A cargo tray rolls on four ball bearings, each carried on one side only by an M12 cap screw. This part centres the bearing on its screw and clamps it.
- Bearing: bore 25 mm, width 15 mm. Its inner ring is 33.6 mm across, and only that ring may be touched.
- The screw's head is 18 mm across and 12 mm high. The screw passes through this part and the bearing, then a spacer that bears on the far side of the inner ring, then a steel web with a nut behind it.
- Another steel web slides past 10.5 mm from the bearing's free face. Nothing may reach it.
- The bearing carries up to 3.5 kN.
- Wet and dusty surroundings.
- Yearly quantity: 4,000.

Outside the bearing there are only 10.5 mm, and a 12 mm screw head can't stand there. So the head sinks into the bush: a 19 mm counterbore, 12 mm deep, leaves it flush with a 3 mm collar, 7.5 mm from the passing web. The fillet under the head is up to 13.7 mm across, 1.2 mm more than the screw's hole, and on a sharp edge there the head wouldn't seat flat. So the hole has a 45° countersink at the counterbore's floor, 14 mm across and 0.75 mm deep.

The seat is 25 mm in diameter, which leaves 3 mm of wall round the head and 5.7 mm of solid length under it. It is 14.7 mm long, 0.3 mm less than the ring, so the screw clamps the ring and not the bush. The collar is 31 mm across and stays inside the inner ring's 33.6 mm. A 0.5 mm chamfer leads the bearing on.

At 4,000 a year it is turned from free-cutting steel bar. Seat and shoulder are cut in one chucking, so that the ring sits square. It is zinc plated with the seat masked, to keep the fit.

The part in FreeCAD (millimetres):

```python
"""Axle bush. The bearing sits on it; the screw's head is sunk in its collar end."""

import FreeCAD as App
import Part
from FreeCAD import Vector

M12_CLEAR = 12.5
BEARING_BORE = 25
BEARING_W = 15
COLLAR_D, COLLAR_T, HEAD_BORE, HEAD_DEPTH = 31, 3, 19, 12  # axle bush
HEAD_CSK = 14  # clears the fillet under the screw's head, up to 13.7 across
SEAT_LEN, SEAT_LEAD = BEARING_W - 0.3, 0.5  # short of the ring, so that the screw clamps it

bottom = Vector(0, 0, -COLLAR_T)
collar = Part.makeCylinder(COLLAR_D / 2, COLLAR_T, bottom)
seat = Part.makeCylinder(BEARING_BORE / 2, SEAT_LEN - SEAT_LEAD)
lead = Part.makeCone(
    BEARING_BORE / 2, BEARING_BORE / 2 - SEAT_LEAD, SEAT_LEAD, Vector(0, 0, SEAT_LEN - SEAT_LEAD)
)

bore = Part.makeCylinder(M12_CLEAR / 2, COLLAR_T + SEAT_LEN, bottom)
head = Part.makeCylinder(HEAD_BORE / 2, HEAD_DEPTH, bottom)
csk = Part.makeCone(
    HEAD_CSK / 2, M12_CLEAR / 2, (HEAD_CSK - M12_CLEAR) / 2, Vector(0, 0, HEAD_DEPTH - COLLAR_T)
)

result = collar.multiFuse([seat, lead]).cut(bore).cut(head).cut(csk).removeSplitter()
Part.show(result)
```
